Control boxes weighing about 400 N with their post hang under a portal's rear beam, and this plate joins the post to the beam; their common centre of mass lies 70 mm in front of the plate's middle. The post is a 100 x 60 mm tube, with its 100 mm side along the beam, and its middle lies 20 mm behind the plate's middle; the beam's underside is 200 mm wide, has 8 mm walls that can be tapped, and is flat to within 16 mm of each edge. Operators lean on the lowest boxes, 542 mm below the beam, with up to 400 N toward or away from it. Forty are needed a year, for a workshop.

The weight is small; the leaning operator decides. 400 N on 542 mm is 217 N m, tipping the plate across the beam. When the boxes are pushed away, their overhang adds 28 N m.

The plate is laser-cut S235, 200 x 130 x 10 mm, welded to the post and held by four M8 screws in 9 mm holes, 160 x 84 mm apart. If it tips about one edge, the far pair of screws works on a lever of 42 + 65 = 107 mm. Each then pulls 1.1 kN, plus 0.1 kN of weight, which M8 threads in an 8 mm wall hold easily.

The screws stand 30 mm outside the post's flanks, so a socket fits beside the tube. That lever bends the plate with about 37 N m. Over half its depth, 65 mm, the stress is about 35 MPa at 10 mm. At 6 mm it would be about 95 MPa, still safe. Each screw's corner would then give about 0.05 mm, which on the 107 mm lever moves the boxes about 0.2 mm under the full 400 N, and too little to notice when a button is pressed. So 6 mm would serve too; 10 mm takes 0.8 kg more steel, and stays flatter when the post is welded on.

CAD program (CadQuery, mm):

```python
"""Hanger plate."""

import cadquery as cq

HANGER_PLATE = (200, 130, 10)
HANGER_BOLTS = (160, 84)
CLEAR = {3: 3.4, 4: 4.5, 5: 5.5, 6: 6.6, 8: 9, 10: 11, 12: 13.5, 16: 17.5}


def flat(size, *hole_sets, corner=3):
    """A plate (width, depth, thickness) about the origin, with sets of holes (diameter, places)."""
    plate = cq.Workplane("XY").box(*size, centered=(True, True, False))
    if corner:
        plate = plate.edges("|Z").fillet(corner)
    for d, (dx, dy) in hole_sets:
        cutter = cq.Workplane("XY").rarray(dx, dy, 2, 2).circle(d / 2).extrude(size[2])
        plate = plate.cut(cutter)
    return plate


result = flat(HANGER_PLATE, (CLEAR[8], HANGER_BOLTS))
```
